A drone's arm, a level 30 mm tube, is gripped between two hub plates 40 mm apart, its axis midway. Design the upper half of the grip. Measured from the tube's axis, the lower half ends 0.4 mm below it and has M3 threads 18.5 mm to each side. The top plate's underside is 20 mm above; it is 3 mm thick and has a 6 mm hole over the axis, with 3.4 mm holes 11.5 and 18.5 mm to each side. At full thrust the tube pushes up with 964 N. The arm must stay gripped when the top plate is taken off. We need 2,400 a year.

The grip can't depend on the top plate, so the cap has two sets of holes. Two 3.4 mm holes at 18.5 mm take the screws that draw it to the lower half. Two M3 threads at 11.5 mm, 6 mm deep, take the plate's own screws.

It is sawn and milled from 6061 bar, 8 mm thick along the tube and 44 mm wide. Its lower face stops 0.4 mm above the axis, so the halves never meet and the screws squeeze the tube. At 0.9 N m each M3 holds 0.9 / (0.2 × 0.003) = 1.5 kN, and the pair 3 kN against 964 N.

The shoulders lie at 16.5 mm, so a 3 mm screw head stays 0.5 mm under the plate. Between them a 30 mm wide crown, 5 mm thick over the tube, carries the plate. A 5.9 mm pilot, 2 mm high, stands in the plate's hole and takes the shear.

The part in build123d (millimetres):

```python
"""Clamp cap."""

from build123d import *

UP = (Align.CENTER, Align.CENTER, Align.MIN)
DOWN = (Align.CENTER, Align.CENTER, Align.MAX)
M3 = 3
M3_CLEAR = 3.4
LEAD_IN = 0.4
ARM_D = 30
PLATE_GAP = 40
CLAMP_W, CLAMP_T, CLAMP_SPLIT, CLAMP_SCREW_Y = 44, 8, 0.8, 18.5
CROWN_W, CAP_SHOULDER, DECK_SCREW_Y, DECK_TAP = 30, 16.5, 11.5, 6  # a cap's own screws lie under the top plate
PILOT_D = 5.9
PILOT_H = 2


def clamp_half(side, hole):
    with BuildPart() as half:
        with BuildSketch(Plane.YZ):
            with Locations((0, side * (PLATE_GAP + CLAMP_SPLIT) / 4)):
                Rectangle(CLAMP_W, (PLATE_GAP - CLAMP_SPLIT) / 2)
            Circle(ARM_D / 2, mode=Mode.SUBTRACT)
        extrude(amount=CLAMP_T / 2, both=True)
        with BuildSketch(Plane.XY.offset(side * PLATE_GAP / 2)):
            Circle(PILOT_D / 2)
        extrude(amount=side * PILOT_H)
        chamfer(half.faces().sort_by(Axis.Z, reverse=side < 0)[-1].edges(), LEAD_IN)
        with Locations((0, -CLAMP_SCREW_Y), (0, CLAMP_SCREW_Y)):
            Hole(hole / 2)
    return half.part


with BuildPart() as cap:
    add(clamp_half(1, M3_CLEAR))
    with Locations([(0, s * CLAMP_W / 2, CAP_SHOULDER) for s in (-1, 1)]):
        Box(CLAMP_T, CLAMP_W - CROWN_W, PLATE_GAP, align=UP, mode=Mode.SUBTRACT)
    with Locations([(0, s * DECK_SCREW_Y, PLATE_GAP / 2) for s in (-1, 1)]):
        Cylinder(M3 / 2, DECK_TAP, align=DOWN, mode=Mode.SUBTRACT)

result = cap.part
```
